- Closes the underside of a spraying drone, over its pumps, power board, hoses and wires.
- Datum: the underside of the flat frame plate, on the centreline, level with the rear fixing nuts. Distances run forward, sideways and down.
- M3 nuts in the plate: at 0 forward, 116 to each side; and at 166 forward, 96 to each side.
- Pumps and bracket, with their screws' heads: 11.6 to 74 forward, 127 to each side, 120 down.
- Power board: 78 to 162 forward, 58 to each side. Hoses under it hang to 43 down.
- A 96 mm cable well in the plate, centred 208 forward, must be covered.
- Cables up to 18 mm thick come in from both sides at 124 forward, as low as 33 down.
- Frame beams stand 135 to each side; the front legs begin 62 out at the plate and 57 out 5 below it, from 203 to 255 forward.
- Leaked pesticide must run out. Hosed daily.
- 8,000 a year.

Only the pumps need depth. A cover 125 mm deep all over would waste plastic and hang low, so this is a 48 mm tray with a 125 mm box at its rear end. In plan the tray narrows toward the front and passes between the legs.

It is injection moulded in impact-grade polypropylene, which takes knocks, with 2 mm walls. PC-ABS is about twice as stiff, but the solvents in many pesticides crack it where it is strained, as at the screws, and this cover catches the leaks. It carries only its own quarter kilo, so polypropylene is stiff enough. That shrinks more than PC-ABS, and the mould is cut to suit. It also creeps under the screws' heads, so threadlocker keeps the screws in. The sides lean 0.6° so that the deep box leaves the mould, and they are plain: a raised ring on them, even 0.9 to 1.6 mm high, would lock in a mould that opens straight. Inside corners are rounded, and the step between tray and box is eased.

Four ears, 2.5 mm thick, take the M3 screws. A notch in each side lets the cables in. It is 34 mm deep and narrows from 31 to 26 mm, so the mould faces that form it close at an angle and don't rub.

Liquid would collect in two levels, so both drain: five 8 mm holes in the box floor and four in the tray.

The model, in CadQuery:

```python
"""Belly cover, of impact-grade polypropylene. A shallow tray under the power board and the hoses, and a deep box round the pumps; both drain at their corners.

Forward is -x and up is +z. The brief's datum lies at x = -26, y = 0, z = 224.
"""

import math
import cadquery as cq

DRAFT = 1
WALL = 2  # of moulded covers
CLEAR = {2.5: 2.9, 3: 3.4, 4: 4.5, 5: 5.5, 6: 6.6}  # clearance holes, ISO 273 medium
ARM_Z = 252
BLOCK_H = 25


def both(points):
    """The points and their mirror images in y, in order round the outline."""
    return [*points, *[(p[0], -p[1], *p[2:]) for p in reversed(points) if p[1]]]


def slope(angle):
    return math.tan(math.radians(angle))


PLATE_T = 3
FLOOR_Z = ARM_Z - BLOCK_H
LOWER_Z = FLOOR_Z - PLATE_T
FRAME_Y = 156
PUMP_X = -42
BELLY_Z, BELLY_DEEP_Z, BELLY_EARS = 176, 99, both([(-26, 116), (-192, 96)])
BELLY_OUTLINE, BELLY_BOX = both([(-290, 44), (-222, 57), (-126, 133), (-32, 133)]), both([(-118, 133), (-32, 133)])
BELLY_NOTCH_X, BELLY_BOSS = -150, (158, 20)  # raised pad in front: bottom, width
BELLY_NOTCH_Z = 190
BELLY_NOTCH = [(BELLY_NOTCH_X - 16, LOWER_Z + 8), (BELLY_NOTCH_X - 13, BELLY_NOTCH_Z, 8), (BELLY_NOTCH_X + 13, BELLY_NOTCH_Z, 8), (BELLY_NOTCH_X + 16, LOWER_Z + 8)]
DRAIN_D, BOX_DRAINS, TRAY_DRAINS = 8, both([(-108, 123), (-42, 123), (-42, 0)]), both([(-282, 36), (-205, 58)])


def corners(points, radius=0, inset=0):
    """For each corner of a polygon moved in by inset: where its round starts, passes and ends."""
    way = math.copysign(1, sum(a[0] * b[1] - b[0] * a[1] for a, b in zip(points, [*points[1:], points[0]])))
    found = []
    for k, point in enumerate(points):
        before, here, after = (cq.Vector(*points[(k + i) % len(points)][:2]) for i in (-1, 0, 1))
        u, v = (here - before).normalized(), (after - here).normalized()
        turn = math.atan2(u.cross(v).z, u.dot(v)) * way
        inward = cq.Vector(-(u + v).y, (u + v).x).normalized() * way
        here = here + inward * (inset / math.cos(turn / 2))
        r = point[2] if len(point) > 2 else radius
        r = max(r - inset * math.copysign(1, turn), 0.3) if r else 0
        reach = r * abs(math.tan(turn / 2))
        found.append((here - u * reach, here + inward * math.copysign(r / math.cos(turn / 2) - r, turn), here + v * reach))
    return found


def outline(points, radius=0, inset=0, z=0, on="XY"):
    """A polygon with rounded corners; a third number is that corner's own radius."""
    rounds = corners(points, radius, inset)
    first = rounds[0][2]
    wire = cq.Workplane(on).workplane(offset=z).moveTo(first.x, first.y)
    for start, middle, end in [*rounds[1:], rounds[0]]:
        wire = wire.lineTo(start.x, start.y)
        if (end - start).Length > 1e-6:
            wire = wire.threePointArc((middle.x, middle.y), (end.x, end.y))
    return wire.close()


def oblong(x0, x1, y0, y1):
    return [(x0, y0), (x1, y0), (x1, y1), (x0, y1)]


def pad(points, z0, z1, radius=0, draft=0, inset=0, on="XY"):
    """Extrudes an outline from z0 to z1; it narrows on the way by the draft."""
    first = outline(points, radius, inset, z0, on)
    if draft:
        last = outline(points, radius, inset + abs(z1 - z0) * slope(draft), z1, on)
        return cq.Workplane(obj=cq.Solid.makeLoft([first.val(), last.val()], True))
    return first.extrude(z1 - z0)


def cove(x, z, out, draft, radius, half):
    """Rounds the corner under a shelf at z, which stands off a drafted wall at x toward +x (out 1) or -x."""
    return pad([(x + out * 2 * radius, z), (x, z, radius), (x - out * 2 * radius * slope(draft), z - 2 * radius), (x - out, z + 1)], -half, half, on="XZ")


def hollow(points, z0, z1, blend, radius=0, draft=0, inset=0):
    """A pocket from z0 down to its floor at z1, which is rounded into the walls by blend."""
    return pad(points, z0, z1, radius, draft, inset).edges("<Z").fillet(blend)


def holes(points, d, z0, z1, draft=0):
    """Holes of diameter d at z0, widening toward z1 by the draft."""
    high = z1 - z0
    cone = cq.Solid.makeCone(d / 2, d / 2 + high * slope(draft), high)
    return cq.Workplane("XY", origin=(0, 0, z0)).pushPoints(points).eachpoint(lambda loc: cone.moved(loc), True)


step, (front, side) = (LOWER_Z - BELLY_Z) * slope(0.6), BELLY_BOX[0]
boss_z, boss_w = BELLY_BOSS
front_wall = cq.Plane(origin=(front + LOWER_Z * slope(0.6), 0, 0), xDir=(-slope(0.6), 0, 1), normal=(-1, 0, -slope(0.6)))

cover = pad(BELLY_OUTLINE, LOWER_Z, BELLY_Z, 6, 0.6)
cover = cover.union(pad(BELLY_BOX, BELLY_Z, BELLY_DEEP_Z, 6, 0.6, step))
cover = cover.edges("<Z").fillet(4)
cover = cover.union(cove(front + step, BELLY_Z, -1, 0.6, WALL / 2, side - 7))
for x, y in BELLY_EARS:
    ear = oblong(x - 8, x + 5, y - 6, y + 6) if x > PUMP_X else oblong(x - 6, x + 6, y - math.copysign(20, y), y + math.copysign(6, y))
    cover = cover.union(pad(ear, LOWER_Z, LOWER_Z - 2.5, 2, DRAFT))
cover = cover.union(pad(both([(boss_z, boss_w / 2, boss_w / 2 - 0.5), (BELLY_Z + 1, boss_w / 2 + 0.5)]), -1, 1.2, on=front_wall))
cover = cover.cut(hollow(BELLY_OUTLINE, LOWER_Z, BELLY_Z + WALL, WALL / 2, 6, 0.6, WALL))
cover = cover.cut(hollow(BELLY_BOX, LOWER_Z, BELLY_DEEP_Z + WALL, WALL, 6, 0.6, WALL))
cover = cover.cut(pad(BELLY_NOTCH, -FRAME_Y, FRAME_Y, on="XZ"))  # the side cables come in here
cover = cover.cut(holes(BELLY_EARS, CLEAR[3], LOWER_Z - 2.5, LOWER_Z, DRAFT))
for drains, z in ((BOX_DRAINS, BELLY_DEEP_Z), (TRAY_DRAINS, BELLY_Z)):
    cover = cover.cut(holes(drains, DRAIN_D, z, z + WALL, 3))

result = cover
```
